Turning this part by hand or spanner, with up to 5 Nm, clamps the cable of an outdoor plug; 200,000 are made a year. It runs on the housing's tail, whose end is the datum. The tail has a 36 × 2 outside thread for 15.8 mm forward of that end, a 41.2 mm guard ring from 16.5 to 19.7 mm forward, and a bore of 30.4 mm. Inside the tail stand six springy fingers. Their outer faces are 25.8 mm across at 5.5 mm forward of the datum, and each must be pressed in by at least 4 mm to hold the thinnest cable. Cables measure 6.5 to 14 mm and pull rearward with 80 N. A rubber seal closes the rear: its rim is 20.7 mm inside, 26.1 mm outside and 5.5 mm deep, needs 0.25 mm of squeeze on each wall, and carries a 1.4 mm membrane. Splashes must not reach the thread's inner end.

A cone at 35° to the axis does the clamping. With 7.5 mm of travel before the nut's floor meets the tail, it moves in by 7.5 × tan 35° = 5.25 mm, enough for the thinnest cable. Its throat is 15.4 mm, which passes a 14 mm sheath. The 2 mm pitch climbs at only 1°, so friction holds the nut without a ratchet.

PA6 is injection moulded round an unscrewing core that forms thread and cone. A skirt outside the guard ring and a sleeve inside the tail's bore, each with about 0.2 mm of gap, make water turn back on itself.

For grip there are six slightly crowned flats, 44.6 mm across, with notched corners, and a fluted cap behind them. The seal's groove is 2.2 mm wide at the rear face. It runs on below the rim to core out the thick plastic round the cone.

The part in CadQuery (millimetres):

```python
"""Gland nut, drawn before it is tightened. Z runs rearward; the end of the housing's tail, the brief's datum, is at z = 121."""

import cadquery as cq
from math import cos, radians, sin, tan

DRAFT = 0.6
PLAY = 0.2
GUARD_R = 20.6
SEAT_Z, TAIL_BORE_R = 71.5, 14.7
THREAD_D = 36
TAIL_END = 121
NUT_Z = 104
NUT_BAND_END = 115.8
NUT_END = 130.5
NUT_CHAMFER = 1
FLATS, FLAT_R, CORNER_R, CROWN_R, NOTCH_R, NOTCH_DEPTH = 6, 22.3, 24.1, 75, 2.2, 1.4
CAP_R, FLUTES, FLUTE_R, FLUTE_DEPTH = 20.8, 12, 2.2, 0.9
NUT_PANEL_Z = 109.8
NUT_PANELS = ((180, -2.5, 9, 3.5, -0.6), (240, 1.5, 6.5, 4, 0.2), (300, -2.5, 2, 5, -0.4))  # flat, offset, width, length, height over the crown
DIMPLE_FLAT, DIMPLE_AT, DIMPLE_R, DIMPLE_DEPTH = 240, (-4.3, 1.5), 0.6, 0.5
RELIEF_ANGLE, RELIEF_W, RELIEF_L = 300, 10.5, 2.5  # in the mouth of the skirt
NUT_THREAD_Z, NUT_FLOOR_Z = 113, 128.5
CONE_Z, CONE_R, CONE_ANGLE, THROAT_R, ENTRY_R = 115, 13.4, 35, 7.7, 9
SEAL_GROOVE_Z, SEAL_GROOVE_R, SEAL_GROOVE_W, CORING_Z = 124, 10.6, 2.2, 120.5  # the groove runs on under the seal and cores out the cone
SEAL_T = 1.4
CONE_END, NUT_TRAVEL = CONE_Z + (CONE_R - THROAT_R) / tan(radians(CONE_ANGLE)), NUT_FLOOR_Z - TAIL_END


def lean(height):
    """What the draft adds over a height."""
    return height * tan(radians(DRAFT))


def revolved(*corners):
    """A solid turned about Z from corners (r, z), or (r, z, radius) where they are rounded."""
    points = [c[:2] for c in corners]
    sketch = cq.Sketch().polygon(points + points[:1])
    for r, z, radius in (c for c in corners if len(c) == 3):
        sketch.reset().vertices(cq.selectors.NearestToPointSelector((r, z, 0))).fillet(radius)
    return cq.Workplane("XZ").placeSketch(sketch.reset()).revolve(360, (0, 0, 0), (0, 1, 0))


def facing(angle, r=0, z=0):
    """The workplane that looks outward at an angle: its x runs round the plug, its y along it."""
    c, s = cos(radians(angle)), sin(radians(angle))
    return cq.Workplane(cq.Plane(origin=(r * c, r * s, z), xDir=(-s, c, 0), normal=(c, s, 0)))


band_l, skirt_r, thread_r = NUT_BAND_END - NUT_Z, GUARD_R + PLAY, THREAD_D / 2
sleeve_r = TAIL_BORE_R + lean(CONE_Z - NUT_TRAVEL - SEAT_Z) - PLAY
groove_out, groove_lean = SEAL_GROOVE_R + SEAL_GROOVE_W, lean(NUT_END - SEAL_GROOVE_Z)

# crowned flats, a notch at each corner
outline = cq.Sketch().circle(CORNER_R + 2)
for i in range(FLATS):
    outline.reset().parray(CROWN_R - FLAT_R, 360 / FLATS * i, 360, 1).circle(CROWN_R, mode="i")
outline.reset().parray(CORNER_R - NOTCH_DEPTH + NOTCH_R, 180 / FLATS, 360, FLATS).circle(NOTCH_R, mode="s")
outline.reset().clean()

nut = (
    cq.Workplane("XY", origin=(0, 0, NUT_Z))
    .placeSketch(outline)
    .extrude(band_l, taper=DRAFT)
    .intersect(revolved(
        (0, NUT_Z), (FLAT_R - 0.3, NUT_Z), (CORNER_R, NUT_Z + NUT_CHAMFER), (CORNER_R - lean(band_l), NUT_BAND_END - NUT_CHAMFER),
        (FLAT_R - 0.4, NUT_BAND_END), (0, NUT_BAND_END)))
    .union(revolved((0, NUT_BAND_END), (CAP_R, NUT_BAND_END), (CAP_R - 0.3, NUT_END, 1.5), (0, NUT_END)))
)

cap_l = NUT_END - NUT_BAND_END
flute = cq.Solid.makeCone(FLUTE_R - lean(cap_l), FLUTE_R, cap_l)
nut = nut.cut(
    cq.Workplane("XY", origin=(0, 0, NUT_BAND_END))
    .polarArray(CAP_R - FLUTE_DEPTH + FLUTE_R, 0, 360, FLUTES)
    .eachpoint(lambda loc: flute.moved(loc), True)
)

for angle, across, width, length, height in NUT_PANELS:
    spread = 2 * tan(radians(35))
    panel = (
        facing(angle, FLAT_R + height, NUT_PANEL_Z)
        .center(across, 0)
        .rect(width, length)
        .workplane(offset=-1 if height > 0 else 1)
        .rect(width + spread, length + spread)
        .loft(ruled=True)
    )
    nut = nut.union(panel) if height > 0 else nut.cut(panel)

dimple = cq.Solid.makeCone(DIMPLE_R, DIMPLE_R + DIMPLE_DEPTH * tan(radians(60)), DIMPLE_DEPTH)
nut = nut.cut(
    facing(DIMPLE_FLAT, FLAT_R - DIMPLE_DEPTH, NUT_PANEL_Z)
    .pushPoints([DIMPLE_AT])
    .eachpoint(lambda loc: dimple.moved(loc), True)
)

nut = nut.cut(revolved(  # skirt, thread and sleeve fold round the tail as a splash labyrinth; the cone closes the collet; the groove holds the seal
    (0, NUT_Z), (skirt_r + lean(band_l), NUT_Z), (skirt_r, NUT_THREAD_Z, 0.5), (thread_r + 0.6, NUT_THREAD_Z), (thread_r, NUT_THREAD_Z + 0.6),
    (thread_r, NUT_FLOOR_Z, 0.5), (sleeve_r + lean(NUT_FLOOR_Z - CONE_Z), NUT_FLOOR_Z, 0.15), (sleeve_r, CONE_Z, 0.5), (CONE_R, CONE_Z),
    (THROAT_R, CONE_END, 0.5), (ENTRY_R, NUT_END - SEAL_T, 0.5), (SEAL_GROOVE_R, NUT_END - SEAL_T, 0.5), (SEAL_GROOVE_R + groove_lean, SEAL_GROOVE_Z, 0.5),
    (groove_out - SEAL_GROOVE_W / 2, CORING_Z, 0.4), (groove_out - 2 * groove_lean, CORING_Z, 0.4), (groove_out, NUT_END), (0, NUT_END)))
nut = nut.cut(facing(RELIEF_ANGLE, z=NUT_Z).box(RELIEF_W, RELIEF_L, skirt_r + PLAY, centered=(True, False, False)))

result = nut
```
